One hundred of these sheets make the 50 mm long stator core of a six-pole servo motor, 1,000,000 sheets a year. The core is shrunk into a 100 mm aluminium bore that reaches 110 °C; inside it turns a rotor 54.8 mm across, whose magnets put about 0.75 T in the gap at up to 150 Hz. It must hold 18 coil sides, each of 100 turns of 0.67 mm wire fed in from the bore, and the stack has to be welded into one piece without beads standing out of its rim.

The field alternates at 150 Hz, so the core is built from 0.5 mm M400-50A, which a progressive die punches at this volume.

The bore is 56 mm, for a running gap of 0.6 mm. The 18 teeth have parallel sides, 4.8 mm apart. Each collects a 9.8 mm pitch of the gap, so it carries 0.75 × 9.8 / 4.8 = 1.5 T, evenly along its length. The slots end 42.5 mm from the axis, which leaves a 7.5 mm yoke, and their round bottoms suit a film lining. The 2.4 mm mouths let the wire in.

The rim is 100.18 mm. Of that 0.18 mm of interference, about 0.08 mm is left at 110 °C. Six half-round grooves of 1.5 mm radius hold the weld beads below the rim. They stand behind teeth, where the yoke is deepest.

CAD program (CadQuery, mm):

```python
"""Stator lamination."""

import math
import cadquery as cq

SHEET = 0.5
STATOR_D, STATOR_BORE = 100, 56
STATOR_SHRINK = 0.18  # 0.08 is left with the housing at 110 C, and holds over 100 N m
SLOTS, TOOTH = 18, 4.8
SLOT_PITCH = 360 / SLOTS
SLOT_MOUTH, SLOT_TOP, SLOT_BOTTOM, TIP_R = 2.4, 29.2, 42.5, 0.3
SLOT_R = (SLOT_BOTTOM + TOOTH / 2) * (1 - 1 / (1 + math.sin(math.pi / SLOTS))) - TOOTH / 2
WELD_GROOVES, WELD_GROOVE_D = 6, 3


def polar(radius, angle):
    return radius * math.cos(math.radians(angle)), radius * math.sin(math.radians(angle))


def circle_of(diameter, count, start=0):
    return [polar(diameter / 2, start + 360 * k / count) for k in range(count)]


WELD_GROOVE_PLACES = circle_of(STATOR_D, WELD_GROOVES, SLOT_PITCH / 2)


def slot_half_width(x, inset=0):
    """Half a slot's width at x from the axis: the teeth have parallel sides."""
    half_pitch = math.radians(SLOT_PITCH / 2)
    return x * math.tan(half_pitch) - (TOOTH / 2 + inset) / math.cos(half_pitch)


def slot_room(inset, top):
    """The pear-shaped slot from top outward, less an inset on its sides and round bottom."""
    radius = SLOT_R - inset
    x, y = polar(radius, 90 + SLOT_PITCH / 2)
    x += SLOT_BOTTOM - SLOT_R
    return (
        cq.Workplane("XY")
        .moveTo(x, y)
        .lineTo(top, slot_half_width(top, inset))
        .lineTo(top, -slot_half_width(top, inset))
        .lineTo(x, -y)
        .threePointArc((SLOT_BOTTOM - inset, 0), (x, y))
        .close()
        .extrude(SHEET)
    )


def slot_punch():
    mouth = cq.Workplane("XY").center(STATOR_BORE / 2 + 0.5, 0).rect(3, SLOT_MOUTH).extrude(SHEET)
    return (
        slot_room(0, SLOT_TOP)
        .union(mouth)
        .edges("|Z")
        .filter(lambda e: abs(e.Center().x - SLOT_TOP) < 0.01)
        .fillet(TIP_R)
    )


lamination = (
    cq.Workplane("XY")
    .circle((STATOR_D + STATOR_SHRINK) / 2)
    .circle(STATOR_BORE / 2)
    .extrude(SHEET)
)

punch = slot_punch()
for k in range(SLOTS):
    lamination = lamination.cut(punch.rotate((0, 0, 0), (0, 0, 1), k * SLOT_PITCH))

weld_grooves = (
    cq.Workplane("XY")
    .pushPoints(WELD_GROOVE_PLACES)
    .circle(WELD_GROOVE_D / 2)
    .extrude(SHEET)
)

result = lamination.cut(weld_grooves)
```
